Each of the two idler shafts in a hoist's gear runs in a needle cage at both ends. One common part, 24,000 a year, has to form the outer raceway at all four places.

Measured from the gear-side face of the plate that holds it:
- The plate is 6 mm thick, with a 30 mm bore.
- The cage is a K18x24x12 on an 18 mm journal.
- The idler's shoulder turns 3.2 mm in front of the face and may drift against the part. At one end this shoulder is a gear wheel, loose on a 26.5 mm spline, which must not slide off.
- Behind two of the plates' bores the load sheave turns, 11 mm from the face, with a dirty chain on it. Behind the other two is the open air, with dust and splashes.

The load on one bearing is an estimated 8.7 kN at most. The grease has to stay in.

Dirt waits behind every one of these bearings, so the raceway is a cup, not a ring. Its 1 mm floor keeps chain grit and splashes out and the grease in, with no separate cap.

The needles run directly on the bore, so it is 100Cr6, turned from bar, hardened through to 60 HRC and ground inside and out. The cage needs a 12 mm track and the plate is only 6 mm thick, so the cup is 12.2 mm deep and reaches through the plate. It ends 10.2 mm behind the plate's face, 0.8 mm short of the sheave.

The flange is 3 mm thick and leaves the idler 0.2 mm of play. At 34 mm across it is wider than the 26.5 mm spline, so it also keeps the wheel on. End thrust pushes it against the plate.

The seat is 0.04 mm over the plate's bore. Pressing in closes the cup, so its bore is ground 0.045 mm over 24 mm first.

The model, in CadQuery:

```python
"""Idler bush. A closed raceway for an idler's rollers; its flange takes the end thrust.

z runs from the flange's free face into the plate, whose gear-side face is at z = 3."""

import cadquery as cq

PRESS = 0.04
RACE_OVER = 0.045
IDLER_CAGE, BUSH_D, BUSH_FLANGE, BUSH_DEPTH, BUSH_L = (18, 24, 12), 30, 3, 12.2, 13.2  # needle cage K18x24x12


def turned(profile):
    """A round piece from its outside, as (diameter, z) in order."""
    points = [(0, profile[0][1]), *((d / 2, z) for d, z in profile), (0, profile[-1][1])]
    return cq.Workplane("XZ").polyline(points).close().revolve(360, (0, 0, 0), (0, 1, 0))


BUSH_BORE = IDLER_CAGE[1] + RACE_OVER
BUSH = [(BUSH_D + 4, 0), (BUSH_D + 4, BUSH_FLANGE), (BUSH_D + PRESS, BUSH_FLANGE), (BUSH_D + PRESS, BUSH_L - 1), (BUSH_D - 0.6, BUSH_L)]

result = turned(BUSH).cut(cq.Workplane("XY").circle(BUSH_BORE / 2).extrude(BUSH_DEPTH))
```
